This shaft links the handle, which lifts off with the cover, to the switch drive. It turns 90°. Heights are in mm from the mounting plate:

- 7.0 to 16.7: bearing, bore 10.2, open behind. The shaft must not pull out forward.
- 65.2 to 70.8: driver, bore 12.15 square, kept down by a 4 mm cross pin at 72.9.
- Crank above it: turns freely, bore 17.4.
- 100.6 and 167: 4 mm cross pins for position flag and cover interlock.
- 171 to 222: handle socket, 12.4 square. Its key, 3.2 wide, reaches within 3.7 of the axis. It may go on in one position only, and must find the shaft blind.
- 211.5: a lock bolt moves 2.5 inward at one corner. It must hold the cover, yet be pushed back by the shaft when released.

Torque is 15.5 N m in use and 50 N m in abuse. The drive trips only a few degrees before the handle's stop, so twist matters. It sits in a sealed box. 2,000 a year.

Bright 12 mm square bar in C45 needs no machining to width: driver, flag and handle all fit it as drawn. Its diagonal of 17.0 mm still passes the crank's 17.4 mm bore. Over the 100 mm from driver to socket, 15.5 N m twists it by 15,500 x 100/(80,000 x 2,920) = 0.0066 rad, about 0.4°, which the trip can spare.

The bar is sawn to 214 mm and turned at both ends. The rear journal is 10 mm in diameter and 10 mm long, tapped M6, so a screw and washer behind the base hold the shaft in. The front end tapers at 45° to 9 mm and finds the socket by itself.

One face has a keyway 4 mm wide and 2.5 mm deep over the socket's length. In any other position the key meets the shaft's end.

The lock groove is turned to 11.5 mm, which is 2.7 mm deep at a corner, enough for the bolt's 2.5. Its 45° flanks push the released bolt out. Three 4 mm holes take the pins. Zinc plating protects it.

The model, in build123d:

```python
"""Shaft. Its point leads it into the handle's socket, which the keyway lets on in one position only. The groove takes the handle's lock bolt,
and a screw in the journal holds the shaft in the base."""

from build123d import *

PLAY = 0.2  # a side, round what sits or runs in a moulding
SIDES = (-1, 1)
DEPTH = 201
PLATE_Z = 20
SWITCH_TOP = 92
FLAG_T = 3
FLAG_BOSS_H = 10
FLAG_HUB_D = 21
SHAFT = 12
SHAFT_L = 214
SHAFT_Z = 6.8
CROSS_PIN_D = 4
SHAFT_TIP_D = 9
SHAFT_TIP_L = 4
JOURNAL_D = 10
JOURNAL_L = 10
JOURNAL_EDGE = 0.5
SHAFT_TAP_D = 6
SHAFT_TAP_L = 12.5
SHAFT_DRILL_D = 5
SHAFT_DRILL_L = 16
KEYWAY_W, KEYWAY_H, KEYWAY_L = 4, 2.5, 50.5
CRANK_T = 10
DRIVE_Z = 76
END_FLOAT = 0.1
CRANK_Z, CRANK_TOP = (DRIVE_Z + s * CRANK_T / 2 for s in SIDES)
DRIVER_T = 5.6
DRIVER_Z = CRANK_Z - PLAY - DRIVER_T
FLAG_GAP = 0.6
FLAG_Z = SWITCH_TOP + FLAG_GAP
FLAG_PIN_Z = FLAG_Z + FLAG_T + FLAG_BOSS_H / 2
DRIVER_PIN_Z = DRIVER_Z + DRIVER_T + END_FLOAT + CROSS_PIN_D / 2
INTERLOCK_PIN_Z = -14
SHAFT_HOLES = (DRIVER_PIN_Z, FLAG_PIN_Z, DEPTH - PLATE_Z + INTERLOCK_PIN_Z)
BOLT_Z = 30.5
LOCK_GROOVE_D, LOCK_GROOVE_W, LOCK_GROOVE_Z = 11.5, 2.5, DEPTH - PLATE_Z + BOLT_Z


def rect(w, h, r=0, at=((0, 0),), turn=0):
    with BuildSketch() as sketch:
        with Locations(*at):
            RectangleRounded(w, h, r, turn) if r else Rectangle(w, h, turn)
    return sketch.sketch


def disc(d, at=((0, 0),)):
    with BuildSketch() as sketch:
        with Locations(*at):
            Circle(d / 2)
    return sketch.sketch


def outline(*corners, r=0):
    with BuildSketch() as sketch:
        with BuildLine():
            Polyline(*corners, close=True)
        make_face()
        if r:
            fillet(sketch.vertices(), r)
    return sketch.sketch


def pad(sketch, z0, z1, taper=0, mode=Mode.ADD):
    """Extrudes the sketch from z0 to z1; with a taper it narrows toward z1, with a negative one it widens."""
    neutral = Plane((0, 0, z0), z_dir=(0, 0, z1 - z0))
    solids = extrude(Pos(0, 0, z0) * sketch, abs(z1 - z0), dir=neutral.z_dir, mode=Mode.PRIVATE).solids()
    if taper:
        solids = [s.draft(s.faces().filter_by(Plane.XY, reverse=True), neutral, taper) for s in solids]
    add(solids, mode=mode)


def pocket(sketch, z0, z1, taper=0):
    pad(sketch, z0, z1, taper, Mode.SUBTRACT)


def through(sketch, plane, width, mode=Mode.ADD):
    """Extrudes the sketch evenly to both sides of the plane."""
    extrude(plane * sketch, width / 2, both=True, mode=mode)


def level(part, z):
    """The edges that lie at the height z."""
    return part.edges().filter_by(lambda e: all(abs((e @ t).Z - z) < 0.001 for t in (0, 0.3, 1)))


def both_sides(half):
    """A line that is symmetric about X = 0, from its right half."""
    return [(-x, y) for x, y in reversed(half)] + half


def cross_hole(z):
    through(disc(CROSS_PIN_D, [(0, z)]), Plane.XZ, 2 * FLAG_HUB_D, Mode.SUBTRACT)


top, corner, root = SHAFT_Z + SHAFT_L, SHAFT_TIP_D / 2 + SHAFT_TIP_L, LOCK_GROOVE_D / 2
groove = [(r, LOCK_GROOVE_Z + z) for z, r in both_sides([(LOCK_GROOVE_W / 2, root), (LOCK_GROOVE_W / 2 + corner - root, corner)])]
journal = [(0, SHAFT_Z), (JOURNAL_D / 2, SHAFT_Z), (JOURNAL_D / 2, SHAFT_Z + JOURNAL_L), (corner, SHAFT_Z + JOURNAL_L)]
with BuildSketch() as keyway:
    SlotCenterPoint((0, top), (0, top - KEYWAY_L), KEYWAY_W)
with BuildPart() as shaft:
    revolve(Plane.XZ * outline(*journal, *groove, (corner, top - SHAFT_TIP_L), (SHAFT_TIP_D / 2, top), (0, top)), Axis.Z)
    chamfer(level(shaft, SHAFT_Z), JOURNAL_EDGE)
    pad(rect(SHAFT, SHAFT), SHAFT_Z, top, mode=Mode.INTERSECT)
    through(keyway.sketch, Plane.YZ.offset(SHAFT / 2), 2 * KEYWAY_H, Mode.SUBTRACT)
    for z in SHAFT_HOLES:
        cross_hole(z)
    pocket(disc(SHAFT_TAP_D), SHAFT_Z, SHAFT_Z + SHAFT_TAP_L)
    pocket(disc(SHAFT_DRILL_D), SHAFT_Z, SHAFT_Z + SHAFT_DRILL_L)

result = shaft.part
```
